Two ball bearings on one shaft are clamped in a stack by a nut, and this part keeps their inner rings 99 mm apart. Measured from the front ring's face, the shaft is 34.9 mm thick for 6 mm, tapers to 25 mm at 78 mm, and stays so to the rear ring. The front inner ring is 35 mm in the bore and about 43 mm over its shoulder; the rear one is 25 and 32 mm. The outer rings stand still and must not be touched. The housing around is 47 mm in the bore at its narrowest. Allow 20 kN of clamping force; 300 a year.

The part is a strut between two rings of different size, so it is a stepped tube, turned from steel tube and faced to 99 mm.

Its bore is 35.2 mm for the first 87 mm, which clears the thick end of the shaft and its taper. It then narrows to 25.2 mm for the last 7 mm and centres on the thin end. The whole bore can be made from the wide end.

Outside it is 41 mm, inside the front ring's shoulder and 3 mm clear of the housing. The last 3 mm are only 32 mm across, because the full diameter would rub on the rear bearing's outer ring.

The narrow end face is the smallest section: 266 mm² after its chamfer, so 20 kN gives 75 MPa. Free-cutting steel is strong enough and turns cleanly.

CAD program (CadQuery, mm):

```python
"""Bearing spacer."""

import cadquery as cq

HOUSING_FRONT = -60
HOUSING_REAR = 76
BEARING_W = 14
JOURNAL_D = 35
SHAFT_D = 25
FLOATING_W = 12
BEARING_YS = (HOUSING_FRONT + 4, HOUSING_REAR - 7 - FLOATING_W)
SPACER_D, FRONT_SPACER_D = 32, 41

SEAT_R = SHAFT_D / 2
JOURNAL_END = BEARING_YS[0] + BEARING_W
SPACER_L, SPACER_STEP = BEARING_YS[1] - JOURNAL_END, 12
BEARING_SPACER = [
    (JOURNAL_D / 2 + 0.1, 0),
    (FRONT_SPACER_D / 2 - 0.4, 0),
    (FRONT_SPACER_D / 2, 0.4),
    (FRONT_SPACER_D / 2, SPACER_L - 7),
    (SPACER_D / 2, SPACER_L - 3),
    (SPACER_D / 2, SPACER_L - 0.4),
    (SPACER_D / 2 - 0.4, SPACER_L),
    (SEAT_R + 0.1, SPACER_L),
    (SEAT_R + 0.1, SPACER_L - 7),
    (JOURNAL_D / 2 + 0.1, SPACER_L - SPACER_STEP),
]

result = (
    cq.Workplane("XZ")
    .polyline(BEARING_SPACER)
    .close()
    .revolve(360, (0, 0), (0, 1))
)
```
